Air at 3 to 7 bar lifts this piston 8 mm in a 32 mm bore to open a valve, and a spring of 28 mm outside and 23.4 mm inside diameter pushes back on its top with 131 to 165 N. It seals the bore with an O-ring 28 x 2. Its underside sits on a stem's 7.05 mm shoulder; the stem's 5 mm tail is plain for 7.5 mm, then threaded M5 for a 10 mm washer and a nut tightened to 2 Nm. A 5 x 1 O-ring is to stop air along the tail. At full lift the piston's top meets a fixed skirt, 29 mm inside and 31.9 mm outside. Stem and nut are guided on both sides of it.

Because its neighbours guide it, the piston needn't touch the bore: at 31.6 mm it stands 0.2 mm clear and only the O-ring rubs. It is turned from 6061, with rim, ring groove and bore in one chucking so that they run true.

The groove is 2.6 mm wide with a 28.4 mm root. This leaves 1.8 mm for the 2 mm cord, a 10% squeeze that keeps drag low. The disc is 5 mm thick, with a 1.2 mm land on each side of the groove.

A hub 23 mm in diameter and 2.5 mm high centres the spring and brings the total to the tail's 7.5 mm. In its top, a recess 6.6 mm wide squeezes the small ring to 0.8 mm against the tail. The recess is 1.3 mm deep, more than the cord, so the washer still clamps on metal. The stem's shoulder presses with about 2,000 N on 18.6 mm², or 107 MPa.

The part in CadQuery (millimetres):

```python
"""Piston."""

import cadquery as cq

EDGE = 0.5
PISTON_D = 31.6
PISTON_T = 5
HUB_D = 23
HUB_H = 2.5
PISTON_BORE = 5.1
RING_ROOT_D, RING_GROOVE_W = 28.4, 2.6  # a greased O-ring 28 x 2, squeezed 10% for little drag
HUB_SEAL_D, HUB_SEAL = 6.6, 1.3  # for an O-ring 5 x 1
LAND = (PISTON_T - RING_GROOVE_W) / 2

piston = (
    cq.Workplane("XY")
    .circle(PISTON_D / 2).extrude(LAND)
    .faces(">Z").workplane().circle(RING_ROOT_D / 2).extrude(RING_GROOVE_W)
    .faces(">Z").workplane().circle(PISTON_D / 2).extrude(LAND)
    .faces(">Z").workplane().circle(HUB_D / 2).extrude(HUB_H)  # centres the spring
    .faces(">Z").edges().chamfer(EDGE)
    .faces(">Z").workplane().cboreHole(PISTON_BORE, HUB_SEAL_D, HUB_SEAL)
)

result = piston
```
